- Locks the rope drum of a spring balancer while a fitter changes the rope or the tool.
- Datum: the drum's rear face; positions run rearward, in mm.
- Drum: six holes of 10.5 on radius 30, through a plate 3.5 thick. Engage by 4 or more; keep 1 or more clear when released.
- Housing: bore 10 from 2.5 to 31, then 6.2 to 34, then a cast recess that is 10 wide at the boss's end at 42.
- Handle: a 2.5 spring pin, pressed in crosswise. It rests in a notch with its floor at 40 (released) or, turned by 60°, in a slot with its floor at 34 (locked). It must lift out of the notch to turn.
- Spring: 9.3 outside, 7.7 bore, 31 long when free; pushes toward the drum from the step at 31.
- Load: spring torque of 10.1 N m on radius 30, or 340 N sideways.
- 20,000 a year, for dry halls with some oil mist.

Notch and slot differ by 6 mm, and that travel has to cover both clearance and grip. With the handle in the notch the pin's face stands 1.5 off the drum. In the slot it reaches 4.5 into the hole, right through the 3.5 plate.

The pin has three steps, each with its own task:

- The head is 9.8 across and 11 long. It runs in the 10 mm bore and takes the side load. Shear is only 340 / 75 mm² = 4.5 MPa, so the pin is not hardened.
- A 7.2 length carries the spring. Its shoulder meets the step in the bore after 2.8 of lift, which frees the handle from the 2 mm notch by 0.8 and goes no further.
- The 6 mm stem leads out to the handle. The cross hole is 39.75 from the face and leaves 4 of stem beyond its centre.

Diameters that only get smaller toward one end suit cold heading, so I form it from 23MnB4 wire, drill the cross hole and blacken it. The head's front edge has a 0.5 chamfer to find the hole.

CAD program (build123d, mm):

```python
"""Lock pin. Its z runs rearward from its front face, which stands 1.5 behind the drum's rear face when released.

The places named _Y are counted from the housing's front rim; the drum's rear face lies at 102 there.
"""

from build123d import *

LOCK_BORE = 10
LOCK_BORE_Y = 133
LOCK_NOTCH_Y = 142
LOCK_BOSS_Y = 144
LOCK_PIN_Y = 103.5
LOCK_HEAD_L = 11
LOCK_GUIDE_D = 7.2
LOCK_STEM_D = 6
HANDLE_D = 2.5
HANDLE_Y = LOCK_NOTCH_Y + HANDLE_D / 2
LOCK_LIFT = LOCK_BOSS_Y - LOCK_NOTCH_Y + 0.8


def rounded(corners):
    """A polygon from (x, y) or (x, y, corner radius)."""
    with BuildSketch(mode=Mode.PRIVATE) as outline:
        Polygon(*[c[:2] for c in corners], align=None)
        for x, y, r in [c for c in corners if len(c) == 3]:
            fillet(outline.vertices().sort_by_distance((x, y, 0))[0], r)
    face = outline.face()
    return face if face.normal_at().Z > 0 else -face


def revolved(corners, axis=Axis.Z):
    """A round body from its section, as (radius, place along the axis)."""
    with BuildPart(mode=Mode.PRIVATE) as body:
        with BuildSketch(Plane.XZ if axis == Axis.Z else Plane.XY):
            add(rounded(corners))
        revolve(axis=axis)
    return body.part


def lock_pin_section():
    """Head, spring guide and stem; the guide's shoulder ends the lift."""
    head_r, guide_r, stem_r = LOCK_BORE / 2 - 0.1, LOCK_GUIDE_D / 2, LOCK_STEM_D / 2
    shoulder, end = LOCK_BORE_Y - LOCK_PIN_Y - LOCK_LIFT, HANDLE_Y - LOCK_PIN_Y + 4
    return [(0, 0), (head_r - 0.5, 0), (head_r, 0.5), (head_r, LOCK_HEAD_L), (guide_r, LOCK_HEAD_L), (guide_r, shoulder), (stem_r, shoulder),
            (stem_r, end - 0.5), (stem_r - 0.5, end), (0, end)]


with BuildPart() as pin:
    add(revolved(lock_pin_section()))
    with Locations((0, 0, HANDLE_Y - LOCK_PIN_Y)):
        Cylinder(HANDLE_D / 2, LOCK_BORE, rotation=(0, 90, 0), mode=Mode.SUBTRACT)

result = pin.part
```
